Design the petrol tank of a survey multicopter; it must hold at least 5 litres. It stands on foam in a bay, and all positions here are from the bay's centre at the top of that foam. Foam cushions press on its front and back, 220 mm apart. Two 20 mm webbing straps, centred 24 mm ahead and 70 mm behind, come up through floor slots 184 mm apart and pass over the top. The frame is 171 mm above the foam; from 9 to 83 mm behind the centre it has a gap 41 mm wide, through which the bung goes in from above. Hoses leave through a rubber bung that snaps into a 25 mm hole in a 2 mm wall; its flange is 34 mm across and stands 9 mm proud. The tank is slid in from the side before the bung is fitted. It sees engine vibration and up to 1.6 g, in air up to 40 °C. Sixty are needed a year.

Sixty hollow tanks a year don't pay for a blow mould, and a welded tank has seams that vibration can open. Rotational moulding in HDPE gives a seamless body that stands petrol, from a cheap tool.

The body fills the space between cushions and straps: 184 × 220 mm, and 150 mm high. With 2 mm walls it holds about 5.5 litres. All its edges are rounded to 24 mm, so the webbing bends gently and the powder coats the corners evenly.

The bung needs a flat seat. A round neck 50 mm across stands 10 mm above the top, 30 mm behind the centre, where it fits between the two straps. Its edge is rounded to 6 mm, which leaves a 38 mm flat for the 34 mm flange. The 25 mm hole is drilled after moulding, in the 2 mm wall that the bung grips. Neck and bung together reach 169 mm, 2 mm under the frame.

The part in CadQuery (millimetres):

```python
"""Fuel tank. Holds 5.5 litres."""

import cadquery as cq

TANK, TANK_CORNER, TANK_WALL, TANK_NECK, TANK_NECK_Y, TANK_BUNG = (184, 220, 150), 24, 2, 10, 30, 25


def tank_body(wall=0):
    width, length, height = (size - 2 * wall for size in TANK)
    neck = (
        cq.Workplane("XY", origin=(0, TANK_NECK_Y, TANK[2] - TANK_NECK))
        .circle(TANK_BUNG - wall)
        .extrude(2 * TANK_NECK - wall)
        .faces(">Z")
        .edges()
        .fillet(6 - wall)
    )
    return (
        cq.Workplane("XY", origin=(0, 0, TANK[2] / 2))
        .box(width, length, height)
        .edges()
        .fillet(TANK_CORNER - wall)
        .union(neck)
        .faces("|Z")
        .faces(">Z[-2]")
        .edges("%CIRCLE")
        .fillet(3 + wall)
    )


bung_hole = (
    cq.Workplane("XY", origin=(0, TANK_NECK_Y, TANK[2] + TANK_NECK))
    .circle(TANK_BUNG / 2)
    .extrude(-5)
)

result = tank_body().cut(tank_body(TANK_WALL)).cut(bung_hole)
```
